We need the front legs and front handle of a two-shelf ward trolley, 80 a year. Heights are from the floor, widths from the trolley's centre line.

- Legs stand at 187.5 mm each side and end at 114 mm. Each foot takes a knurled insert, 23.08 mm across and 32 mm long, pressed in up to its 25 mm collar.
- One M5 bolt per leg runs fore and aft at 287 mm and at 720 mm, into the shelves behind. Each bolt passes through a sleeve that goes in from the front: 8 mm shank, 12 mm head resting on the leg, its tip bearing inside the rear wall.
- Printed half collars with a 25 mm bore sit on the legs at the bolts.
- The grip must lie between 750 and 1,000 mm high.

A hand may push the grip with 200 N fore or aft. Each leg carries up to 130 N. It is wiped with disinfectant several times a day.

Two legs and a handle can be one length of tube, which leaves no joint to weld or to trap dirt. I choose 304 for the disinfectant, polished, in 25 x 1 mm: that suits both the collars and the press-in inserts.

The tube is bent twice on a 55 mm centre-line radius. The handle's centre line is at 868 mm, so its top is at 880 mm, and 265 mm stays straight for the hands.

The push is worst at the upper bolt, 148 mm below the handle: one hand close to a leg puts nearly all of its push on that leg, so I reckon with 200 N x 148 mm = 29.6 N m. With the holes taken out, the section modulus is about 280 mm³, which gives some 106 MPa. 304 yields at about 205 MPa.

Each bolt has an 8.2 mm hole in the front wall for the sleeve's shank and only 5.5 mm in the rear wall, so the sleeve's tip has metal to bear on.

The model, in build123d:

```python
"""Front hoop."""

from build123d import *

CLEAR = {2: 2.4, 3: 3.4, 4: 4.5, 5: 5.5}  # ISO 273 medium
LEG_Y = 187.5
TUBE_D, TUBE_WALL = 25, 1
HOOP_TOP, HOOP_R = 868, 55  # centre line
CASTOR_H = 111
INSERT_COLLAR = 3
LEG_FOOT = CASTOR_H + INSERT_COLLAR
SLEEVE_HOLE = 8.2
SHELF_Z = (302, 735)
BOLT_DROP = 15  # shelf bolts under the shelf's face
UP = (Align.CENTER, Align.CENTER, Align.MIN)
SIDES = (-1, 1)


def at(origin, z=(0, 0, 1), x=None):
    """A place with its z axis and, where it matters, its x axis."""
    return Location(Plane(origin=origin, z_dir=z, x_dir=x))


FRONT_HOOP_HOLES = [(z - BOLT_DROP, -1) for z in SHELF_Z]
holes = FRONT_HOOP_HOLES

with BuildPart() as tube:
    with BuildLine(Plane.YZ):
        FilletPolyline((-LEG_Y, LEG_FOOT), (-LEG_Y, HOOP_TOP), (LEG_Y, HOOP_TOP), (LEG_Y, LEG_FOOT), radius=HOOP_R)
    with BuildSketch(Plane.XY.offset(LEG_FOOT)):
        with Locations((0, -LEG_Y)):
            Circle(TUBE_D / 2)
            Circle(TUBE_D / 2 - TUBE_WALL, mode=Mode.SUBTRACT)
    sweep()
    with Locations(*[at((0, s * LEG_Y, z), (side, 0, 0)) for z, side in holes for s in SIDES]):
        Cylinder(CLEAR[5] / 2, 2 * TUBE_D, mode=Mode.SUBTRACT)
        Cylinder(SLEEVE_HOLE / 2, TUBE_D, align=UP, mode=Mode.SUBTRACT)

result = tube.part
```
